- The moving contact of one switch pole: it joins two fixed contacts, carrying 250 A continuously and 4 kA for one second.
- Datum: the bridge's middle; y along the current.
- Contact tips: 10 × 10 × 2, brazed underneath at y = ±16.
- Carrier: a window 22.5 wide and 12 long (in y) guides it. A 3.7 mm peg in the window's floor centres it and stands up through it.
- Spring: 10 mm across, presses on the top with 80 N when closed.
- Motion: 5.5 mm down to close, 5 in the neutral pole; the carrier then goes on 2 to 2.5 mm.
- Base ribs beside its path: 23.3 apart near y = ±7, only 18.6 apart from y = ±17.8 to ±21.2.
- Arc plates begin at y = ±21.2, with notches 15.2 wide at the mouth, 10 wide 5.5 farther in, and about 8 deep. It must not touch them.
- Needed: 80,000 a year.

Current and short-circuit heat call for copper, and a flat bar of one thickness can be blanked from strip. It is silvered.

The bar is 22 wide and 4 thick. The 4 mm hole for the carrier's peg leaves 18 × 4 = 72 mm², so 250 A gives 3.5 A/mm². At 4 kA that is 56 A/mm², which warms cold copper by about 16 K in a second.

The spring's 80 N bends it between the tips: 40 N × 16 mm/48 mm³ = 13 MPa at the hole, so it stays straight.

From y = 9 outward the sides taper to ends 9 wide. At full width the bar would strike the ribs that stand 18.6 apart. The taper still leaves copper behind the whole of each tip.

The bar is 49 long. Its ends run 3.5 past the tips into the notches of the arc plates, with about 1.5 mm free each side. There the arc's foot can leave the silver.

The model, in OpenSCAD:

```openscad
// Bridge.

$fn = 96;

COPPER = 4;
BAR_W = 22;
TIP_Y = 16;

eps = 0.01;

// Corners of one quarter: [x, y, corner radius]
tip = [4.5, TIP_Y + 8.5, 2];
side = [BAR_W / 2, 9, 4];

// Angle of the slanted edge below the x axis
slant = atan2(tip.y - side.y, side.x - tip.x);

module outline() {
    hull()
        for (sx = [-1, 1], sy = [-1, 1])
            scale([sx, sy]) {
                translate([tip.x - tip.z * tan(slant / 2), tip.y - tip.z])
                    circle(tip.z);
                translate([side.x - side.z, side.y - side.z * tan((90 - slant) / 2)])
                    circle(side.z);
            }
}

module bridge() {
    difference() {
        linear_extrude(COPPER) outline();
        translate([0, 0, -eps]) cylinder(r = 2, h = COPPER + 2 * eps);
    }
}

bridge();
```
